Six aimable nozzles blow at the user from the right wall of an air shower. This panel carries them, closes the plenum of filtered air at 500 Pa, and comes off for a filter change.

Datum: the wall's centreline and the site floor. Neighbouring panels end at 633 and begin at 1647 mm; the door frames are 920 apart. Nozzles are at ±200, heights 845, 1175 and 1505. Each needs a 134 mm opening under its 165 mm flange, and has three M4 weld studs on a 150 circle, one at the top, with 5.5 mm weld collars.

Twenty M5 standoffs, 7 high, ring the plenum: columns at ±407, rows at 650 and 1630, pitch 162.8 across and 196 up. The top corners are studs for hanging. Any may be 2 mm off. The gasket behind is 796 x 962 outside. A ladder of ribs will stiffen the back. Surfaces are wiped with isopropanol. Make 500 a year.

Pressure tries to lift the panel off its gasket: 500 Pa x 0.796 x 0.962 m = 383 N, or 19 N for each of twenty fixings. With that many fixings and the ladder behind, 1 mm sheet is enough. It is 304, laser-cut and folded.

The panel is a pan of 840 x 1006 mm, leaving 4 mm to the panels above and below. Its edges fold back 8 mm, which covers the 7 mm standoffs and the sheet itself, so they meet the wall and stiffen the rim.

All twenty fixing holes are round and 9 mm, because an M5 may stand 2 mm off. The two in the top corners carry the panel while its screws are out. Level slots there, 9 x 5.5, would keep the sideways play, but leave an M5 stud only 0.25 mm up or down, and the studs too may stand 2 mm off: with both studs 2 mm high and a standoff 2 mm low, that standoff's hole would miss by 4 - 2 - 0.25 = 1.75 mm. In its round holes the panel hangs some 2 mm low, and is lifted while the first screws go in.

Each nozzle has a 134 mm hole and three of 6 mm. These clear the studs' 5.5 mm collars; in a normal M4 hole the collars would hold the nozzle's flange off the panel. The flange covers all four.

CAD program (build123d, mm):

```python
"""Right nozzle panel, as the user faces it: x from the wall's centreline, y up from the panel's middle, 1140 above the floor, z toward the user from the front face."""

import math
from build123d import *

SKIN_T = 1
CORNER_GAP = 0.15  # each flange of a tray stops short of its neighbour
STUD_HOLE = {4: 6, 5: 7}  # these clear a weld stud's flange
PANEL_W, PANEL_DEEP, PANEL_EDGE = 840, 8, 13
GRILLE_PANEL, NOZZLE_PANEL, SERVICE_FIELD = (46, 633, 2, 2), (637, 1643, 6, 6), (1617, 2127, 6, 3)  # from, to, fixings across and up
PANEL_HOLE = 9  # lets an M5 stand 2 off its place on the welded case
TALL_PANEL = (NOZZLE_PANEL[0], SERVICE_FIELD[1])  # the left wall is one sheet from the grille to the ceiling
NOZZLE_X, NOZZLE_H, NOZZLE_PITCH = 200, 1175, 330
NOZZLES = [(x, NOZZLE_H + row * NOZZLE_PITCH) for row in (1, 0, -1) for x in (-NOZZLE_X, NOZZLE_X)]
NOZZLE_HOLE = 134
NOZZLE_PCD = 150
NOZZLE_STUDS = 3


def folded(path, t, radii=None):
    """Section of a folded sheet that lies to the left of the path; inner radii are one thickness unless given."""
    points = [Vector(p) for p in path]
    ways = [(b - a).normalized() for a, b in zip(points, points[1:])]
    lefts = [Vector(-way.Y, way.X) for way in ways]
    shifts = [lefts[0], *((a + b) / (1 + a.dot(b)) for a, b in zip(lefts, lefts[1:])), lefts[-1]]
    others = [p + shift * t for p, shift in zip(points, shifts)]
    with BuildSketch() as section:
        Polygon(*points, *others[::-1], align=None)
        for k, r in enumerate(radii or [t] * (len(path) - 2), 1):
            outer, inner = (points[k], others[k]) if ways[k - 1].cross(ways[k]).Z > 0 else (others[k], points[k])
            fillet(section.vertices().sort_by_distance(outer)[0], r + t)
            fillet(section.vertices().sort_by_distance(inner)[0], r)
    return section.sketch


def channel(width, height, t):
    return folded([(-width / 2, height), (-width / 2, 0), (width / 2, 0), (width / 2, height)], t)


def tray(length, width, height, t):
    """Sheet on z = 0 with four flanges folded up, corner to corner."""
    with BuildPart() as pan:
        for plane, across, along in ((Plane.XZ, length, width), (Plane.YZ, width, length)):
            extrude(plane * channel(across, height, t), along / 2 - 2 * t, both=True)
            with BuildSketch(plane):
                with Locations((-(across - t) / 2, height / 2 + t), ((across - t) / 2, height / 2 + t)):
                    Rectangle(t, height - 2 * t)
            extrude(amount=along / 2 - t - CORNER_GAP, both=True)
    return pan.part


def bolt_circle(d, count, start=0):
    turns = [math.radians(start + 360 * k / count) for k in range(count)]
    return [(d / 2 * math.cos(a), d / 2 * math.sin(a)) for a in turns]


def middle(span):
    return (span[0] + span[1]) / 2


def panel_fixings(panel):
    """Fixings round the edge of a wall panel, at their heights above the floor."""
    low, high, across, up = panel
    width, height = PANEL_W - 2 * PANEL_EDGE, high - low - 2 * PANEL_EDGE
    return [(width * (i / (across - 1) - 0.5), low + PANEL_EDGE + height * j / (up - 1))
            for j in range(up) for i in range(across) if i in (0, across - 1) or j in (0, up - 1)]


def hangers(panel):
    return [(side * (PANEL_W / 2 - PANEL_EDGE), panel[1] - PANEL_EDGE) for side in (-1, 1)]


RIGHT_FIXINGS = panel_fixings(GRILLE_PANEL) + panel_fixings(NOZZLE_PANEL)
LEFT_FIXINGS = RIGHT_FIXINGS + [p for p in panel_fixings(SERVICE_FIELD) if p not in RIGHT_FIXINGS]
WALL_FIXINGS = [LEFT_FIXINGS, RIGHT_FIXINGS]
WALL_HANGERS = [hangers(GRILLE_PANEL) + hangers(panel) for panel in (TALL_PANEL, NOZZLE_PANEL)]
WALL_SCREWS = [[p for p in points if p not in studs] for points, studs in zip(WALL_FIXINGS, WALL_HANGERS)]
NOZZLE_BOLTS = bolt_circle(NOZZLE_PCD, NOZZLE_STUDS, 90)


def wall_panel(panel, screws=WALL_SCREWS[1]):
    """Shallow pan with its face on z = 0 and its edges folded back."""
    with BuildPart() as pan:
        add(tray(PANEL_W, panel[1] - panel[0], PANEL_DEEP, SKIN_T), rotation=(180, 0, 0))
        with BuildSketch():
            with Locations(*[(x, y - middle(panel)) for x, y in screws + hangers(panel) if panel[0] < y < panel[1]]):
                Circle(PANEL_HOLE / 2)
        extrude(amount=-SKIN_T, mode=Mode.SUBTRACT)
    return pan.part


span = NOZZLE_PANEL
screws = WALL_SCREWS[1]

with BuildPart() as panel:
    add(wall_panel(span, screws))
    with BuildSketch():
        with Locations(*[(x, y - middle(span)) for x, y in NOZZLES]):
            Circle(NOZZLE_HOLE / 2)
            with Locations(*NOZZLE_BOLTS):
                Circle(STUD_HOLE[4] / 2)
    extrude(amount=-SKIN_T, mode=Mode.SUBTRACT)

result = panel.part
```
